A flat front panel has to be joined to a sheet-metal case, and this part is the link between them. x counts back from the panel's rear face, y from the centreline, z from the case's underside; mm.

The panel offers four M3 studs at y ±80, z 10 and 100. Its display and key board stick out behind it and take up y ±58, z 16 to 97.5; they are mounted after your part is on the panel.

The case is 197.6 wide inside, with its floor at z 1.2 and its lid at z 108.8. M4 screws come through each side wall at x 9, z 30, and through the lid at x 7.5, y 0. There is no access to hold a nut. A fan draws air from the space behind, and a shelf as wide as your part starts at x 18, so keep within x 17.5. The lid has nine rows of eight vents, the first at x 13 to 17.

The user pulls the whole case from its rack by the panel, with up to 50 N. The joint also earths the panel; the case is painted, with bare spots for the screws. 1,500 a year.

Three screws share 50 N, so thin sheet is enough: 1.21 mm galvanised DX51D, punched and folded. Bare zinc also gives the screws and studs a metal contact for the earth, with no masking on this part. The case does need its bare spots under the screws' heads, or paint breaks the earth path.

The plate lies against the panel, with flanges 17 mm deep turned back at both sides and the top. Each flange has one 5.4 mm hole for a self-clinching M4 nut, since no nut can be held inside. There is no lower flange, as no screw comes from the floor. The top flange covers the lid's front row of vents, eight slots of 72; they pass no air and can be left out of the lid. The model doesn't have this change yet, as it draws only the frame and not the lid.

The upper corners are notched open, with a 4 mm hole at each root, so that the three folds don't meet. Outside width is 197.0 mm, 0.3 mm a side inside the walls.

A window 90 mm high and 124 mm wide lets display and key board pass, with 4 mm to spare at each side. Four 3.4 mm holes fit over the panel's studs.

The model, in build123d:

```python
"""Front frame. Here x is the height, with the case's underside at 12, and z the depth behind the panel's rear face."""

from build123d import *

WIDTH = 200
BASE_Z = 12
TOP_Z = 122
T = 1.21
BEND_R = 1.2
PLAY = 0.3  # a side between nested sheets, for the case's paint and the scatter of the bends
INNER_W = WIDTH - 2 * (T + PLAY)
CLEAR = {3: 3.4, 4: 4.5}  # clearance holes by thread
CLINCH = {3: 4.2, 4: 5.4}  # holes for self-clinching nuts and standoffs by thread
SIDES = (-1, 1)
REAR_X = 385
FRONT_SCREWS = [(9, 42)]
TOP_SCREWS = [(7.5, 0), (REAR_X, 55)]


def corners(centre, a, b):
    """A pattern of four holes."""
    return [(centre[0] + i * a / 2, centre[1] + j * b / 2) for i in SIDES for j in SIDES]


PANEL_T = 2.28
PANEL_AT = ((BASE_Z + TOP_Z) / 2, 0)
PANEL_STUDS = corners(PANEL_AT, 90, 160)
END_Z, END_FLANGE, RELIEF = 14, 17, 2
END_H, END_NOTCH = TOP_Z - T - PLAY - END_Z, BEND_R + T + RELIEF
CORNER_D, END_CORNERS = 4, [(END_Z + END_H - END_NOTCH, side * (INNER_W / 2 - END_NOTCH)) for side in SIDES]
FRAME_WINDOW = (90, 124)


def holes(d, places, depth=None):
    with Locations(*places):
        Hole(d / 2, depth)


def window(size, *places):
    with Locations(*places):
        Box(*size, 2 * PANEL_T, mode=Mode.SUBTRACT)


def leg(side, width, x, z):
    """A place on the outside of a channel's leg, looking in."""
    return Location((x, side * width / 2, z), (90 * side, 0, 0))


def channel(start, length, width, height, t=T):
    """Sheet bent to a U along x, its underside on z = 0."""
    with BuildPart() as bent:
        with BuildSketch(Plane.YZ.offset(start)) as section:
            Rectangle(width, height, align=(Align.CENTER, Align.MIN))
            with Locations((0, t)):
                Rectangle(width - 2 * t, height, align=(Align.CENTER, Align.MIN), mode=Mode.SUBTRACT)
            fillet(section.vertices().group_by(Axis.Y)[1], BEND_R)
            fillet(section.vertices().group_by(Axis.Y)[0], BEND_R + t)
        extrude(amount=length)
    return bent.part


def end_wall(side_screws, top_screw, t=T):
    """Three flanges with open, relieved corners. x is the height; screws are given as (depth, z) and (depth, y)."""
    with BuildPart() as wall:
        with Locations((END_Z, 0)):
            add(channel(0, END_H - END_NOTCH, INNER_W, END_FLANGE, t))
            add(channel(END_NOTCH - INNER_W / 2, INNER_W - 2 * END_NOTCH, 2 * END_H, END_FLANGE, t), rotation=(0, 0, 90))
        split(bisect_by=Plane.YZ.offset(END_Z))
        holes(CORNER_D, END_CORNERS)
        holes(CLINCH[4], [leg(side, INNER_W, z, depth) for side in SIDES for depth, z in side_screws], t)
        holes(CLINCH[4], [top_flange(*top_screw)], t)
    return wall.part


def top_flange(depth, y):
    return Location((END_Z + END_H, y, depth), (0, -90, 0))


with BuildPart() as frame:
    add(end_wall(FRONT_SCREWS, TOP_SCREWS[0]))
    window(FRAME_WINDOW, PANEL_AT)
    holes(CLEAR[3], PANEL_STUDS)

result = frame.part
```
